Foot of a drone's landing gear, joining a leg to a ground rail. 200 a year.

Datum: the point where the leg's axis meets the floor.
- Leg: 15 mm square tube, leaning 27.4° from upright toward the aircraft's centre. Its end is 32 mm above the floor.
- Rail: 10 mm tube, level, its axis 20.5 mm up. It crosses the leg's plane 9.1 mm inboard of the datum and leaves inward at 45° to that plane, to the +y side. Its end stops 24 mm from the crossing.
- During assembly the rail is pushed 25 mm deeper, then drawn back and fixed.
- Landing: 1,050 N upward, and 600 N along the rail.
- It must grip wet concrete and not snag on edges.

Two sockets meet here at odd angles in a small foot, and only 200 are needed, so I print it in PA12.

The leg's socket is 15.6 mm square, leaving 0.3 mm a side for adhesive, and runs from the leg's end up to 57 mm above the floor. The rail enters a 14 mm boss with a 10.3 mm bore. The bore runs 1.5 mm past the crossing, so the rail can slide its 25 mm with a little to spare. Epoxy goes in from below through a 2 mm port. Over 18 mm of bond, 600 N is only 1.1 MPa.

The sole is about 37 mm long and 26 mm wide. A recess in it takes a 3 mm rubber pad that stands 0.5 mm proud, for grip. The outer edges of sole, toe and sides are rounded to 1.5 mm and the instep to 12 mm, so that they don't catch. Left sharp, the top rim round the leg and the mouth of the rail's boss would snag, so their outer edges are rounded too. They get 1 mm, because 1.5 mm would use up their thin walls.

The part in FreeCAD (millimetres):

```python
"""Shoe A. The origin is on the floor under the aircraft's centre, with x outward; the brief's datum is at x = 307.5."""

import math

import FreeCAD as App
import Part
from FreeCAD import Vector

BOND = 0.3  # glue line in printed and cast sockets
LEG = 15
LEG_R = 2
LEG_LEAN = 27.4
LEG_FOOT_X = 307.5
LEG_BOTTOM_Z = 32
SOCKET_D = 20
SHOE_Z, SHOE_W, SHOE_KNEE_Z, TOE_X, TOE_Z, TOE_LEAN = 57, 26, 25, 328, 14, 22
SHOE_EDGE, SHOE_KNEE_R = 1.5, 12
RIM_EDGE = 1  # the thin walls round leg and rail don't take the full SHOE_EDGE
SOLE_T, SOLE_PROUD, SOLE_RIM = 3, 0.5, 4  # a rubber pad, let into the shoe's underside, grips the ground
RAIL_D = 10
RAIL_Y = 211
RAIL_Z = 20.5
RAIL_HALF = 187
RAIL_BOSS_D, RAIL_BOSS_X = 14, 166
RAIL_PLAY, RAIL_SLIDE = 0.3, 25  # the rail slides into one shoe while the other leg goes in
GLUE_PORT = 2
GLUE_PORT_X = 178


def tan(degrees):
    return math.tan(math.radians(degrees))


def block(length, width, height, r):
    """A box standing centred on the origin, with round upright edges."""
    box = Part.makeBox(length, width, height, Vector(-length / 2, -width / 2, 0))
    return box.makeFillet(r, [e for e in box.Edges if e.BoundBox.ZLength > height / 2])


def leg_x(z):
    return LEG_FOOT_X - z * tan(LEG_LEAN)


def leg_plane(z):
    """Square to the leg at the height z, looking up along it."""
    return App.Placement(Vector(leg_x(z), 0, z), App.Rotation(Vector(0, 1, 0), -LEG_LEAN))


SOCKET_HALF = SOCKET_D / 2 * math.hypot(1, tan(LEG_LEAN))  # of a socket, measured level

SOLE_FROM, SOLE_TO = leg_x(SOLE_PROUD) - SOCKET_HALF, TOE_X + (TOE_Z - SOLE_PROUD) * tan(TOE_LEAN)


def shoe_side():
    """Heel, toe, instep and shaft."""
    return [(SOLE_FROM, SOLE_PROUD), (SOLE_TO, SOLE_PROUD), (TOE_X, TOE_Z), (leg_x(SHOE_KNEE_Z) + SOCKET_HALF, SHOE_KNEE_Z),
            (leg_x(SHOE_Z) + SOCKET_HALF, SHOE_Z), (leg_x(SHOE_Z) - SOCKET_HALF, SHOE_Z)]


hand = 1

# z runs along the rail towards its middle, x points up
rail = App.Placement(Vector(RAIL_Y * math.sqrt(2), 0, RAIL_Z),
                     App.Rotation(Vector(0, 0, 1), Vector(hand, 1, 0), Vector(-1, hand, 0), "ZXY"))

side = [Vector(x, -SHOE_W / 2, z) for x, z in shoe_side()]
shoe = Part.Face(Part.makePolygon(side + side[:1])).extrude(Vector(0, SHOE_W, 0))
knee = [e for e in shoe.Edges if abs(e.CenterOfMass.y) < 1 and abs(e.CenterOfMass.z - SHOE_KNEE_Z) < 1]
shoe = shoe.makeFillet(SHOE_KNEE_R, knee)
shoe = shoe.makeFillet(SHOE_EDGE, [e for e in shoe.Edges if e.CenterOfMass.z < SHOE_Z - 0.1
                                   and (abs(e.CenterOfMass.y) > 1 or e.CenterOfMass.z < TOE_Z + 0.1)])
top = max(shoe.Faces, key=lambda f: f.CenterOfMass.z)
shoe = shoe.makeFillet(RIM_EDGE, top.Edges)  # the top rim

inset = 2 * (SOLE_RIM - BOND)
sole = block(SOLE_TO - SOLE_FROM - inset, SHOE_W - inset, SOLE_T, 3 + BOND)
shoe = shoe.cut(sole.translated(Vector((SOLE_FROM + SOLE_TO) / 2, 0, 0)))

boss_length = RAIL_Y - RAIL_BOSS_X
boss = Part.makeCylinder(RAIL_BOSS_D / 2, boss_length + 4)
mouth = App.Placement(Vector(0, 0, boss_length), App.Rotation(Vector(0, 1, 0), -20))
boss = boss.cut(Part.makeBox(40, 40, 20, Vector(-20, -20, 0)).transformed(mouth.toMatrix()))
boss = boss.makeFillet(RIM_EDGE, [e for e in boss.Edges if e.CenterOfMass.z > boss_length - 1])  # the boss's mouth
shoe = shoe.fuse(boss.transformed(rail.toMatrix())).removeSplitter()

rail_bore = Part.makeCylinder((RAIL_D + RAIL_PLAY) / 2, 60, Vector(0, 0, RAIL_Y - RAIL_HALF - RAIL_SLIDE - 0.5))
shoe = shoe.cut(rail_bore.transformed(rail.toMatrix()))
port_at = rail.multVec(Vector(0, 0, RAIL_Y - GLUE_PORT_X))
shoe = shoe.cut(Part.makeCylinder(GLUE_PORT / 2, RAIL_BOSS_D, port_at, Vector(0, 0, -1)))

shoe_seat = block(LEG + 2 * BOND, LEG + 2 * BOND, 50, LEG_R)
shoe = shoe.cut(shoe_seat.transformed(leg_plane(LEG_BOTTOM_Z).toMatrix()))

result = shoe
Part.show(result)
```
